A motor's rear ball bearing must slide lengthwise as the shaft warms, but its aluminium end plate grows more than the bearing does. This part goes between them.
- Plate: A380, seat 38 H7, 13 deep from its mouth; a floor beyond has a 24 hole.
- Bearing: 6202, 35 outside, 11 wide, from 0.5 to 11.5 behind the mouth. Its outer ring must float without rattling.
- A wave washer, 34.4 across, lies on the floor and pushes the ring toward the mouth.
- Radial load about 70 N, at up to 5000 rpm.
- The part must stay tight in the plate from room temperature to 105 °C.
- 6,000 a year.

Steel grows like the bearing, so the sliding fit changes far less with heat than it would in bare aluminium. I turn the sleeve from S355 tube.

The outside is 38.07, which makes it 0.04 to 0.08 tight in the H7 seat. At 105 °C the plate outgrows it by about 10e-6 × 85 × 38 = 0.03, so even the loosest pair still just grips.

The bore is 35.01, just over the bearing. Pressing closes it by more than that play, so it is rough-bored first and bored to size in the plate. At 105 °C the press is 0.03 slacker, and the sleeve springs back by its share of that, about a third in the plate's boss of 43 outside: the bore opens by about 0.01. The play so grows from 0.01 to about 0.02, still within the 0.025 that an H7 bore may have. The wall is 1.5 and the length 13, the full depth of the seat, so the washer runs inside it too. Chamfers of 0.5 lead the sleeve into the plate and the bearing into the sleeve; the inner one at the far end is the boring tool's run-out.

The part in build123d (millimetres):

```python
"""Bearing sleeve. The 6202 floats in it. Its origin is at the mouth; the inner chamfer at the far end is the boring tool's run-out."""

from build123d import *

LEAD_IN = 0.5
REAR_BOSS_Z = 109
REAR_SEAT_D = 38
SEAT_END_Z = 122
BUSH_GRIP, BUSH_BORE = 0.07, 35.01  # a steel sleeve, still tight when the plate is hot; it is bored to size once it is pressed in, so that the 6202 floats


def half_section(*corners):
    """The face to revolve, from (diameter, z) corners."""
    with BuildSketch(Plane.XZ, mode=Mode.PRIVATE) as section:
        Polygon(*[(d / 2, z) for d, z in corners], align=None)
    return section.sketch


outside, length = REAR_SEAT_D + BUSH_GRIP, SEAT_END_Z - REAR_BOSS_Z
with BuildPart() as sleeve:
    revolve(half_section((BUSH_BORE + 2 * LEAD_IN, 0), (outside, 0), (outside, length - LEAD_IN), (outside - 2 * LEAD_IN, length), (BUSH_BORE + 2 * LEAD_IN, length),
                         (BUSH_BORE, length - LEAD_IN), (BUSH_BORE, LEAD_IN)))

result = sleeve.part
```
